Four pads, one per corner under a cylinder's slider, limit its roll on a flat rail 1.5 mm below. Roll may total 4°, the slider's bearings add 0.13 mm of play, and the pads on one side take 14 N together. From the slider's end and centre line, each corner has a 3 mm hole, 2.4 mm deep, at 9.5 and 9 mm, and a slot 8 mm across the travel, 2.5 mm wide and 1.2 mm deep, at 5.5 and 9 mm. The pad must also keep in a loose 4 mm magnet at 7.5 and 16 mm, and the end of a steel plate that begins 12.5 mm in. The slider is 41 mm wide. It runs indoors at up to 500 mm/s, and 12,000 pads a year are wanted.

Acetal slides on anodised aluminium without grease, and 12,000 a year justify a mould.

The plate is 1.15 mm thick and leaves 0.35 mm to the rail. Its outer edge lies 17.9 mm from the centre line, so roll is (0.35 + 0.13) / 17.9, about 1.5° each way or 3.1° in all. A length of 14 mm reaches past the magnet and overlaps the steel plate by 1.5 mm.

A 2.8 mm stud with six small ribs, 3.1 mm over their crests, presses into the 3 mm hole. The ribs crush, so the hole needs no close tolerance. They run along the stud, in the direction in which the mould opens, and the tip is tapered to start easily.

A stud alone would let the pad turn. A heel of 7.8 × 2.3 mm in the slot keeps it square. The heel is 1 mm high, more than the gap to the rail, so a loose pad still can't drop out.

The model, in FreeCAD:

```python
"""Rail pad: x runs in from the slider's end, y is from the pad's middle, 9 mm from the slider's centre line, and z runs up from the slider's underside."""

import math
import FreeCAD as App
import Part
from FreeCAD import Vector

LEAD_ANGLE = 30  # of the taper at the stud's tip, from the stud's axis
PAD_L, PAD_W, PAD_T, PAD_CORNER = 14, 17.8, 1.15, 0.5  # 0.35 clear of the rail: 3.1 degrees of roll with the bearings' play, and no room to drop out
STUD_X, STUD_D, STUD_L = 9.5, 2.8, 2.2
RIBS, RIB_W, RIB_CREST_D = 6, 0.8, 3.1  # crush ribs along the stud, in the mould's line of draw
STUD_TIP_D = 2.5
HEEL_X = 5.5
HEEL_L = 7.8
HEEL_W = 2.3
HEEL_H = 1

# the stud's ribs crush in the slider's hole, and the heel keeps the pad square
stud_base = Vector(STUD_X, 0, 0)
rib = Part.makeBox(RIB_W, RIB_W, STUD_L, Vector(STUD_X + STUD_D / 2 - RIB_W / 2, -RIB_W / 2, 0))
ribs = [rib.rotated(stud_base, Vector(0, 0, 1), i * 360 / RIBS) for i in range(RIBS)]
stud = Part.makeCylinder(STUD_D / 2, STUD_L, stud_base).multiFuse(ribs)
stud = stud.common(Part.makeCylinder(RIB_CREST_D / 2, STUD_L, stud_base))
stud = stud.common(Part.makeCone(STUD_TIP_D / 2 + STUD_L * math.tan(math.radians(LEAD_ANGLE)),
                                 STUD_TIP_D / 2, STUD_L, stud_base))

x0, x1 = HEEL_X - HEEL_W / 2, HEEL_X + HEEL_W / 2
y = (HEEL_L - HEEL_W) / 2
heel_outline = Part.Wire([
    Part.LineSegment(Vector(x1, -y, 0), Vector(x1, y, 0)).toShape(),
    Part.Arc(Vector(x1, y, 0), Vector(HEEL_X, HEEL_L / 2, 0), Vector(x0, y, 0)).toShape(),
    Part.LineSegment(Vector(x0, y, 0), Vector(x0, -y, 0)).toShape(),
    Part.Arc(Vector(x0, -y, 0), Vector(HEEL_X, -HEEL_L / 2, 0), Vector(x1, -y, 0)).toShape(),
])
heel = Part.Face(heel_outline).extrude(Vector(0, 0, HEEL_H))

pad = Part.makeBox(PAD_L, PAD_W, PAD_T, Vector(0, -PAD_W / 2, -PAD_T))
corners = [e for e in pad.Edges if e.BoundBox.ZLength > PAD_T / 2]
pad = pad.makeFillet(PAD_CORNER, corners)

result = pad.multiFuse([stud, heel]).removeSplitter()
Part.show(result)
```
